We need the lid of a rack-mounted controller, 395 mm long and 200 mm wide. Take x from the front edge, y from the centreline (positive left, seen from the front) and depth from the top face.

The chassis walls, flush with the lid's sides, end 19 mm down. Inner flanges with M4 nuts stand 1.5 mm inside the outer side faces; their nuts are at x 25, 145, 265 and 385, 12 mm down. Two more M4 nuts lie under the top at (7.5, 0) and (385, 55), in flanges 1.5 mm below the top face; the front one reaches x 17. The case slides between rails, so nothing may stand above the top; side screw heads may stand out 5 mm.

A hand leans on the middle with 200 N. Circuit boards lie 29 mm down. The front quarter must admit air through at least 40 cm², yet stop a 12 mm finger. The case holds 230 V mains, so the lid must be earthed; the nuts at its sides are. Indoor air, 0 to 40 C. 1,500 a year.

A shallow U does the job: 1.21 mm DC01 steel, punched, edges turned down 18.5 mm, powder coated. That leaves a 0.5 mm seam above the chassis and 0.3 mm a side over the inner flanges for coats and bend scatter.

The inlet is 72 slots of 19 x 4 mm in the first 73 mm. The front flange blocks the first row, which leaves about 46 cm². The webs are 3 and 4 mm, well over the sheet thickness, so they punch cleanly, and 4 mm stops a finger.

Eight 4.5 mm holes in the sides take pan-head screws. These also earth the lid, so a 10 mm spot round each hole is masked from the powder on the outside, and the 8 mm heads bear on bare steel. The two holes in the top are countersunk to 7.5 mm, so their heads lie flush.

For 200 N on the middle, the formula for a plate simply supported at its edges gives 0.0165 x 200 x 200² / 33,400 = 4 mm of sag. Parts on the boards must stay clear of that; the sag is to be tested.

The model, in build123d:

```python
"""Cover. Drawn on its back, as it is bent."""

from build123d import *

LENGTH, WIDTH = 395, 200
SEAM_Z = 103
TOP_Z = 122
SEAM_GAP = 0.5
T = 1.21
BEND_R = 1.2
CLEAR = {3: 3.4, 4: 4.5}  # clearance holes by thread
SIDES = (-1, 1)
SUNK_HEAD, SUNK_HOLE = 7.5, 5.9  # countersink for M4 after DIN 965
SHELF_XS = (25, 145, 265)
REAR_X = 385
UPPER_Z = 110
COVER_SCREWS = [(x, UPPER_Z) for x in (*SHELF_XS, REAR_X)]
TOP_SCREWS = [(7.5, 0), (REAR_X, 55)]
SLOT_L, SLOT_W, SLOT_PITCH = 19, 4, 7
TOP_SLOT_XS = [15 + SLOT_PITCH * k for k in range(9)]
TOP_SLOT_YS = [23 * (k - 3.5) for k in range(8)]


def holes(d, places, depth=None):
    with Locations(*places):
        Hole(d / 2, depth)


def countersinks(places):
    """From the underside."""
    with Locations(*[Location((x, y, 0), (180, 0, 0)) for x, y in places]):
        CounterSinkHole(SUNK_HOLE / 2, SUNK_HEAD / 2, counter_sink_angle=90)


def leg(side, width, x, z):
    """A place on the outside of a channel's leg, looking in."""
    return Location((x, side * width / 2, z), (90 * side, 0, 0))


def channel(start, length, width, height, t=T):
    """Sheet bent to a U along x, its underside on z = 0."""
    with BuildPart() as bent:
        with BuildSketch(Plane.YZ.offset(start)) as section:
            Rectangle(width, height, align=(Align.CENTER, Align.MIN))
            with Locations((0, t)):
                Rectangle(width - 2 * t, height, align=(Align.CENTER, Align.MIN), mode=Mode.SUBTRACT)
            fillet(section.vertices().group_by(Axis.Y)[1], BEND_R)
            fillet(section.vertices().group_by(Axis.Y)[0], BEND_R + t)
        extrude(amount=length)
    return bent.part


with BuildPart() as cover:
    add(channel(0, LENGTH, WIDTH, TOP_Z - SEAM_Z - SEAM_GAP))
    with BuildSketch():
        with Locations(*[(x, y) for x in TOP_SLOT_XS for y in TOP_SLOT_YS]):
            SlotOverall(SLOT_L, SLOT_W, rotation=90)
    extrude(amount=T, mode=Mode.SUBTRACT)
    countersinks([(x, -y) for x, y in TOP_SCREWS])
    holes(CLEAR[4], [leg(side, WIDTH, x, TOP_Z - z) for side in SIDES for x, z in COVER_SCREWS], T)

result = cover.part
```
